At the front end of a rock drill's feed beam, a rope runs over a sheave. Stones from the face must be kept off it.

Datum: top of the beam's two tubes, at the inner face of the nose plate.
- The tubes are 40 mm wide, centred 72 mm to each side.
- The sheave's rim reaches 36 mm up. It lies from 30 to 134 mm behind the plate.
- The drill's chuck passes overhead; its underside is 80 mm up.
- The drill's carriage, 124 mm wide and 40 to 50 mm up, stops 90 mm behind the plate.
- The nose plate is 15 mm steel and can be welded to.
- Water, grit, knocks from rock; 48 a year.

There are 44 mm between the sheave's rim and the passing chuck, and the hood has to live in them. Its top is 64 mm up, which leaves 16 mm under the chuck and 24 mm over the sheave.

I bend it from one piece of 4 mm S355: a flat top and two sloping sides that shed muck and end on the tubes. Two bends with 8 mm inside radius are quicker than three plates and their seams. It is welded to the nose plate, so the rear stays open for rope and sheave.

At 80 mm long it covers the front 50 mm of the sheave and ends 10 mm short of where the carriage stops. A hood of 90 mm would cover 10 mm more, but leave no gap at full stroke: the carriage would strike the rear edge as soon as the hood or the rope's setting was a millimetre out. The gap of 10 mm is to be watched at the first fitting.

CAD program (build123d, mm):

```python
"""Nose hood, drawn standing on its front end: x across the beam, y up from the top of the tubes, z back from the nose plate."""

from math import atan2, cos, pi, sin
from build123d import *

THIN_BEND = 8
TUBE = 40
TUBE_X = 72
BEAM_Y = (65, 1790)
WEB_T = 4
BEAM_HALF = TUBE_X + TUBE / 2
HOOD_Y = 1710  # the rear edge, 10 clear of the carriage at full stroke


def outline(points, plane=Plane.XY):
    """A closed outline through (x, y) or (x, y, corner radius)."""
    turning = sum(a[0] * b[1] - b[0] * a[1] for a, b in zip(points, [*points[1:], points[0]]))
    points = points if turning > 0 else points[::-1]
    with BuildSketch(plane) as sketch:
        Polygon(*[p[:2] for p in points], align=None)
        for x, y, radius in (p for p in points if len(p) > 2 and p[2]):
            fillet(sketch.vertices().sort_by_distance((x, y, 0))[0], radius)
    return sketch.sketch


def folded(path, thickness, radius):
    """The section of a bent strip: one face follows the path, the metal lies to its left."""
    headings = [atan2(b[1] - a[1], b[0] - a[0]) for a, b in zip(path, path[1:])]
    right, left = [], []
    for (x, y), before, after in zip(path, [headings[0], *headings], [*headings, headings[-1]]):
        turn = (after - before + pi) % (2 * pi) - pi
        reach, across = thickness / cos(turn / 2), before + turn / 2 + pi / 2
        radii = (0, 0) if turn == 0 else (radius + thickness, radius)[::1 if turn > 0 else -1]
        right.append((x, y, radii[0]))
        left.append((x + reach * cos(across), y + reach * sin(across), radii[1]))
    return outline(right + left[::-1])


HOOD = [(BEAM_HALF - 6, 2.5), (36, 64), (-36, 64), (-BEAM_HALF + 6, 2.5)]

with BuildPart() as part:
    extrude(folded(HOOD, WEB_T, THIN_BEND), BEAM_Y[1] - HOOD_Y)

result = part.part
```
